Lower half of a pool robot's dry room. Datum: x centre plane, y mid-axles, z floor; mm.
- Contents: battery 113 × 68 × 38, 620 g, near y −30, on a 2 mm pad; its tray's screws x ±74, y −14, z 34; two gearmotors, 37 diameter, 76 long, axis y −50.8, z 85.7, faces x ±106.3, with 12 mm pilots and four M3 screws on a 31 circle.
- Their 8 mm shafts leave through two 8 × 16 × 5 seals each. Side frames centre the unit at x 127–131, by sockets with 21.6 between crush ribs.
- Cover: joint z 125, inside 214 × 86 about y −33, 14 screws of 3.5; 3 mm cord gasket.
- Body below: screws x ±92, y −62/−4, seat z 18.5. Room: x ±123; behind, y 35; in front, y −85, above z 45 a radius of 52 about y −137, z 45, then y −98. The body's side walls are slotted at the motors' axes, 23 wide and open upward from z 74.
Water outside to 0.3 bar; leak test 0.5 bar inside. Motor torque 1 N m. Must not feed a cell fire. 60,000 yearly.

Flame-retardant PC-ABS is tough enough for a dropped robot, and moulding puts motor seats, necks and gasket groove in one piece with no joint below the cover.

Walls and floor are 3.5 mm. At 0.5 bar the cover pulls up with about 1,040 N, 74 N a screw, while the long walls bulge and try to turn the flange. Eight outside ribs on each long wall, 23 mm apart, run up under the flange. They are 12 mm deep there, where the bending matters, and about 3 at the foot.

The groove is 2.3 mm deep and squeezes the cord by 23 %.

Each end wall has a 4.1 mm seat for its motor. A neck, 22 mm at its root, holds both seals in line with the pilot and also fits the frame's socket, so one feature aligns gearbox, seals and frame. Every motor screw has an O-ring pocket in the wet face. Low ribs round the battery stop it from sliding. Slides form both necks.

CAD program (build123d, mm):

```python
"""Housing."""

from math import cos, radians, sin, tan
from build123d import *

STOUT = 3.5  # walls and floor
THIN = 2.2  # ribs round the battery
DRAFT, LEAST_DRAFT = 0.7, 0.55
CORNER_R = 1.6  # inside, where the walls meet the floor
FAR = 400
SIDES = (1, -1)
MIDDLE = (3.5, 13, 2.8, 3.9, 7.5)
LARGE = (4.2, 13, 3.4, 4.6, 8.4)
PILOT = 2
BOSS = 4
O_RING_POCKET = (6.6, 1.15)
M3_CLEAR = 3.2
AXLE_Y, AXLE_Z = 100, 77
RING_MODULE, RING_TEETH, PINION_TEETH = 2, 63, 13
MOTOR_ANGLE = 10  # of the pinion above the front axle's level
MOTOR_Y = -AXLE_Y + RING_MODULE * (RING_TEETH - PINION_TEETH) / 2 * cos(radians(MOTOR_ANGLE))
MOTOR_Z = AXLE_Z + RING_MODULE * (RING_TEETH - PINION_TEETH) / 2 * sin(radians(MOTOR_ANGLE))
BOX_Y = -33
BOX = (214, 86)
BOX_R = 4
BOX_Z = 18.5
JOINT_Z = 125
FLANGE = 15.5
FLANGE_T = 3.2
GROOVE = (1.8, 5.8, 2.3)
BOX_SCREWS = [(x, BOX_Y + s * 54.5) for s in SIDES for x in (-69, -23, 23, 69)] + [(s * 114, BOX_Y + t * 50) for s in SIDES for t in SIDES] + [(s * 118.5, -22) for s in SIDES]
BOX_FEET = [(s * 92, BOX_Y + t * 29) for s in SIDES for t in SIDES]
BOX_RIBS, BOX_RIB_PITCH, BOX_RIB_Z = 8, 23, 25  # ribs on each long wall keep the gasket squeezed under pressure
BOX_RIB_T, BOX_RIB_H, BOX_RIB_R = 3, (12, 2), 1  # thickness at the flange; reach at the flange and at the foot, past the wall's outer face at the joint; and radius at the root
MOTOR_X, MOTOR_PAD_X = 106.3, 110.4
NECK_D, NECK_END = 22, 131.2  # each neck holds two seals, and is the pilot that lines the gearbox up with its frame's bush
CLAMP_RING = (23.2, 46, 1.5)  # bore, diameter and thickness: it spreads a motor's four screws over the plastic, at 3 MPa
MOTOR_PCD = 31
PILOT_D = 12
MOTOR_SCREW_ANGLES = (30, 150, 210, 330)
SEAL_OD = 16
DRIVE_SEAL_W = 5
CELL_D, CELL_ROW = 18.8, 6  # 18650 cells in their sleeve, two rows
PACK_Y = -30
PACK_L = 68
TRAY_FOOT_Z = 34
TRAY_FEET = [(s * 74, -14) for s in SIDES]


def lean(depth, draft=DRAFT):
    """How far a drafted face moves over that depth."""
    return abs(depth) * tan(radians(draft))


def turned(*profile):
    with BuildPart() as part:
        with BuildSketch(Plane.XZ):
            Polygon(*profile, align=None)
        revolve(axis=Axis.Z)
    return part.part


def peg(d, root, tip, draft=DRAFT):
    """A round boss or core pin along z: d across at its root, drafted toward its tip."""
    return turned((0, root), (d / 2, root), (d / 2 - lean(tip - root, draft), tip), (0, tip))


def pad(w, l, root, tip, r=0.0, draft=DRAFT):
    """A block along z with corner radius r: w x l at its root, drafted toward its tip."""
    grow = lean(tip - root, -draft) if draft < 0 else 0
    with BuildSketch() as sketch:
        RectangleRounded(w + 2 * grow, l + 2 * grow, r + grow) if r else Rectangle(w + 2 * grow, l + 2 * grow)
    wide, narrow = (tip, root) if grow else (root, tip)
    body = Solid.extrude_taper(sketch.face(), (0, 0, abs(tip - root)), abs(draft)) if draft else Solid.extrude(sketch.face(), (0, 0, abs(tip - root)))
    return Plane((0, 0, wide), x_dir=(1, 0, 0), z_dir=(0, 0, narrow - wide)) * body


def block(x0, x1, y0, y1, z0, z1):
    return Solid.make_box(abs(x1 - x0), abs(y1 - y0), abs(z1 - z0), Plane((min(x0, x1), min(y0, y1), min(z0, z1))))


def screw_hole(screw, face, end):
    """The pilot hole of a thread-forming screw along z, with its lead-in; it has its size half way along the thread."""
    r, way = screw[PILOT] / 2 + 0.04, 1 if end > face else -1
    return turned((0, face), (r + 0.4, face), (r, face + 0.6 * way), (r - lean(end - face, LEAST_DRAFT), end), (0, end))


def on_side(side, x, y, z, angle=0.0):
    """A plane on the left (1) or right (-1) whose z points outward, and whose x is turned by angle from the rear upward."""
    return Plane((side * x, y, z), x_dir=(0, cos(radians(angle)), sin(radians(angle))), z_dir=(side, 0, 0))


def box_pad(outward, root, tip, draft=DRAFT):
    """The sealed housing's plan, that far outside its inner edge at the joint."""
    return Pos(0, BOX_Y) * pad(BOX[0] + 2 * outward, BOX[1] + 2 * outward, root, tip, BOX_R + outward, draft)


def bolt_circle(pcd, angles):
    return [(pcd / 2 * cos(radians(a)), pcd / 2 * sin(radians(a))) for a in angles]


def round_motor(at):
    return [at * Pos(*spot) for spot in bolt_circle(MOTOR_PCD, MOTOR_SCREW_ANGLES)]


def motor_screw_hole(face, end):
    """The hole of a motor's screw along z, with the pocket of its O-ring in the wet face."""
    d, depth = O_RING_POCKET
    return peg(M3_CLEAR, face, end, 0) + peg(d, face, face - depth, 0)


def housing_room():
    floor = BOX_Z + STOUT
    with BuildPart() as room:
        add(box_pad(0, JOINT_Z, floor, 0.6))
        fillet(room.edges().group_by(Axis.Z)[0], CORNER_R)
        add([block(s * MOTOR_X, s * FAR, MOTOR_Y + t * 10.5, MOTOR_Y + t * 16.5, 0, MOTOR_Z + 11) for s in SIDES for t in SIDES], mode=Mode.SUBTRACT)  # seats of the gearboxes
        add([Pos(x, y) * peg(LARGE[BOSS] + 0.4, floor, floor + 10) for x, y in BOX_FEET], mode=Mode.SUBTRACT)
        add([Pos(x, y) * (peg(MIDDLE[BOSS] + 0.4, floor, TRAY_FOOT_Z) - screw_hole(MIDDLE, TRAY_FOOT_Z, floor)) for x, y in TRAY_FEET], mode=Mode.SUBTRACT)
        for s in SIDES:  # ribs round the battery
            add(Pos(s * (CELL_ROW * CELL_D / 2 + 1.5), PACK_Y) * pad(THIN, 40, floor, floor + 14), mode=Mode.SUBTRACT)
            add(Pos(0, PACK_Y + s * (PACK_L / 2 + 1.5)) * pad(70, THIN, floor, floor + 14), mode=Mode.SUBTRACT)
    return room.part


def housing_ribs():
    """Each is drawn across the housing, from one long wall to the other."""
    top = JOINT_Z - GROOVE[2] - FLANGE_T
    upper, lower = (BOX[1] / 2 + STOUT + h for h in BOX_RIB_H)
    with BuildPart() as ribs:
        with BuildSketch(Plane.YZ):
            Polygon((-lower, BOX_RIB_Z), (lower, BOX_RIB_Z), (upper, top), (-upper, top), align=None)
        extrude(amount=BOX[0] / 2, both=True)
        with GridLocations(BOX_RIB_PITCH, 0, BOX_RIBS, 1):
            add(pad(BOX_RIB_T, FAR, top, BOX_RIB_Z, draft=LEAST_DRAFT), mode=Mode.INTERSECT)
    return Pos(0, BOX_Y) * ribs.part


inner, outer, depth = GROOVE
with BuildPart() as housing:
    add(box_pad(STOUT, JOINT_Z, BOX_Z, 0.6))
    fillet(housing.edges().group_by(Axis.Z)[0], CORNER_R + STOUT)
    add(housing_ribs())
    add(box_pad(FLANGE, JOINT_Z - depth - FLANGE_T, JOINT_Z - depth))
    fillet(housing.edges().filter_by_position(Axis.Z, BOX_Z, JOINT_Z - depth - FLANGE_T / 2).filter_by(lambda edge: edge.is_interior), BOX_RIB_R)
    add(box_pad(outer + 2.6, JOINT_Z - depth, JOINT_Z))
    add([Pos(x, y) * peg(MIDDLE[BOSS] + 0.2, JOINT_Z - depth - 1, z) for x, y in BOX_SCREWS for z in (JOINT_Z, JOINT_Z - 13)])
    add(box_pad(outer, JOINT_Z, JOINT_Z - depth) - box_pad(inner, JOINT_Z - depth, JOINT_Z), mode=Mode.SUBTRACT)
    add([Pos(x, y) * screw_hole(MIDDLE, JOINT_Z, JOINT_Z - 13) for x, y in BOX_SCREWS], mode=Mode.SUBTRACT)
    for s in SIDES:
        at = on_side(s, 0, MOTOR_Y, MOTOR_Z)
        neck_r = NECK_D / 2 - lean(NECK_END - MOTOR_PAD_X)
        add([at * peg(CLAMP_RING[1] + 1, MOTOR_PAD_X - 2, MOTOR_PAD_X), at * turned((0, MOTOR_PAD_X), (NECK_D / 2, MOTOR_PAD_X), (neck_r, NECK_END - 0.6), (neck_r - 0.6, NECK_END), (0, NECK_END))])
    add(housing_room(), mode=Mode.SUBTRACT)
    for s in SIDES:
        at, mouth_x = on_side(s, 0, MOTOR_Y, MOTOR_Z), MOTOR_PAD_X + 2 * DRIVE_SEAL_W + 1
        add(at * turned((0, MOTOR_X - 1), (PILOT_D / 2 + 0.05, MOTOR_X - 1), (PILOT_D / 2 + 0.05, MOTOR_PAD_X), (SEAL_OD / 2, MOTOR_PAD_X), (SEAL_OD / 2, mouth_x - 0.8), (SEAL_OD / 2 + 0.2, mouth_x), (SEAL_OD / 2 + 0.35, NECK_END), (0, NECK_END)), mode=Mode.SUBTRACT)
        add([hole * motor_screw_hole(MOTOR_PAD_X, MOTOR_X - 1) for hole in round_motor(at.location)], mode=Mode.SUBTRACT)
    add([Pos(x, y) * screw_hole(LARGE, BOX_Z, BOX_Z + 11) for x, y in BOX_FEET], mode=Mode.SUBTRACT)

result = housing.part
```
